A robot's shoulder is relieved by three nested compression springs, which a piston pulls against the front of this housing. The housing swings as the arm moves.

Datum: the swing axis, z toward the pulled end.

- Two plain bushes, 60 bore, carry it on the swing axis, from 213 to 253 mm either side of the centre. The inner faces of their brackets lie at 212 mm and keep it from shifting sideways.
- Spring ends: outer coil 304 outside and middle coil 234 outside, 188 inside, both at z = 424; inner coil 169 outside at z = 412. The first two need centring.
- A 292 mm piston moves inside.
- A rod guide with a 130 mm pilot and six M10 screws on a 172 circle sits at z = 445.
- A rear cover seats at z = -172 with eight M12 screws on a 384 circle, 13 degrees either side of the four main directions. When the rod is off the arm, the cover stops the piston, and the springs press on it with 16 kN.
- Spring force up to 41 kN, four million cycles.
- Dust and oil mist. 1,000 a year.

The piece is a pot with two journals, and its 41 kN go from the front wall to the swing axis. Casting it in ductile iron gives barrel, flange and journals in one piece, with a core for the inside.

- The barrel is 350 mm outside with a 13 mm wall. Its pull is 41,000 / 13,760 mm² = 3 MPa.
- Each journal carries 20.5 kN about 21 mm from its root. At 60 mm diameter that is 20 MPa, and cones spread the load into the barrel.
- The front wall has a 308 mm pocket round the outer coil and a 186 mm spigot inside the middle one, so the coils stay apart at this end.
- The rear flange bulges only where the paired screws sit.
- With the rod off the arm, each cover screw holds 16 / 8 = 2 kN, which is little for an M12. But the screws leave their threads after 23 mm, while the springs push on for nearly 160 mm, and the piston can kill whoever opens the cover. Nothing in the look of the cover tells of this, so a yellow sign of 100 x 50 mm on the barrel, beside the rear flange, does: "Springs press with 16 kN. Open only in a press." It is polyester film, printed under a clear laminate that keeps the oil mist off the ink, with a thick acrylic glue for cast faces. It goes onto the cured paint on the -Y side, which is uppermost in the robot, from z = -105 to -55.

The cored spring seats stay as cast. Journals, both end faces and the guide's bore are machined, with 4 mm of stock, and the outside is painted.

CAD program (CadQuery, mm):

```python
"""Balancer housing."""

import math
import cadquery as cq

STOCK = 4
LEAD_IN = 0.8
PLAY = 0.06
PITCH = {10: 1.5, 12: 1.75}


def polar(radius, degrees):
    return radius * math.cos(math.radians(degrees)), radius * math.sin(math.radians(degrees))


def spin(profile):
    """Revolves a profile of (radius, height) about z; a third number rounds that corner."""
    points = [corner[:2] for corner in profile]
    sketch = cq.Sketch().polygon(points + points[:1])
    for x, y, radius in [corner for corner in profile if len(corner) > 2]:
        sketch = sketch.reset().vertices(cq.selectors.NearestToPointSelector((x, y, 0))).fillet(radius)
    return cq.Workplane("XZ").placeSketch(sketch.reset()).revolve(360, (0, 0, 0), (0, 1, 0))


def tapped(places, d, depth):
    """Cutters for blind threads that go down from the points of a workplane."""
    r, core = d / 2, round(d - PITCH[d] + 0.001, 1) / 2
    drilled = depth + 2 * PITCH[d]
    tool = spin([(0, 0.5), (r, 0.5), (r, -depth), (core, -depth), (core, -drilled),
                 (0, -drilled - core / math.tan(math.radians(59)))]).val()
    return places.eachpoint(lambda place: tool.moved(place), useLocalCoordinates=True)


ROD_BUSH = (60, 65, 40)
CAN_R, CAN_WALL, CAN_REAR, CAN_FRONT, SPRING_SEAT = 175, 13, -172, 445, 424
CAN_FLANGE = [polar(222, 90 * k + side * 17) for k in range(4) for side in (-1, 1)]
JOURNAL_FROM = 211

# Casting
flange = (
    cq.Workplane("XY", origin=(0, 0, CAN_REAR - STOCK))
    .polyline(CAN_FLANGE).close().extrude(50)
    .edges("|Z").fillet(30)
    .faces(">Z").edges().fillet(12)
)
barrel = spin([(0, CAN_REAR), (CAN_R + 7, CAN_REAR), (CAN_R + 7, -127), (CAN_R, -116, 12), (CAN_R, CAN_FRONT - 4, 30),
               (108, CAN_FRONT - 4), (104, CAN_FRONT + STOCK), (0, CAN_FRONT + STOCK)])
journal = (
    cq.Workplane("XY")
    .polyline([(150, 0), (150, 60), (JOURNAL_FROM + STOCK, 46), (JOURNAL_FROM + STOCK, 34),
               (JOURNAL_FROM + 40 + STOCK, 34), (JOURNAL_FROM + 40 + STOCK, 0)])
    .close()
    .revolve(360, (0, 0, 0), (1, 0, 0))
)
body = flange.union(barrel).union(journal).union(journal.mirror("YZ"))

# the pocket centres the outer spring, the spigot the middle one, the guide the inner one
spigot, step = 234 / 2 - 23 - 1, SPRING_SEAT - 12
room = spin([(0, CAN_REAR - 10), (CAN_R - CAN_WALL, CAN_REAR - 10), (CAN_R - CAN_WALL, 380, 20), (154, 395, 10), (154, SPRING_SEAT, 1.5),
             (spigot, SPRING_SEAT), (spigot - 1, step, 2), (61, step), (61, CAN_FRONT + 10), (0, CAN_FRONT + 10)])
body = body.cut(room)

# The springs press on the rear cover with 16 kN: a warning sign of 100 x 50 is glued onto the barrel's paint, on the -Y side from z = -105 to -55

# Rear face and the threads for its plate
rear = cq.Plane(origin=(0, 0, CAN_REAR), xDir=(1, 0, 0), normal=(0, 0, -1))
rear_screws = [polar(192, 90 * k + side * 13) for side in (-1, 1) for k in range(4)]
body = body.cut(cq.Workplane(rear).rect(660, 660).extrude(STOCK + 1))
body = body.cut(tapped(cq.Workplane(rear).pushPoints(rear_screws), 12, 27))

# Front face, the seat of the guide and its threads
front = cq.Workplane("XY", origin=(0, 0, CAN_FRONT))
guide_seat = spin([(0, CAN_FRONT - 34), (65, CAN_FRONT - 34), (65, CAN_FRONT - LEAD_IN), (65 + LEAD_IN, CAN_FRONT), (0, CAN_FRONT)])
body = body.cut(front.circle(110).extrude(5)).cut(guide_seat)
body = body.cut(tapped(front.pushPoints([polar(86, 60 * k) for k in range(6)]), 10, 17))

# Journals
journal_end = cq.Workplane("YZ", origin=(JOURNAL_FROM + 40, 0, 0)).circle(40).extrude(5)
journal_side = cq.Workplane("YZ", origin=(JOURNAL_FROM, 0, 0)).circle(54).circle((ROD_BUSH[0] - PLAY) / 2).extrude(41)
for tool in (journal_end, journal_side):
    body = body.cut(tool).cut(tool.mirror("YZ"))

result = body
```
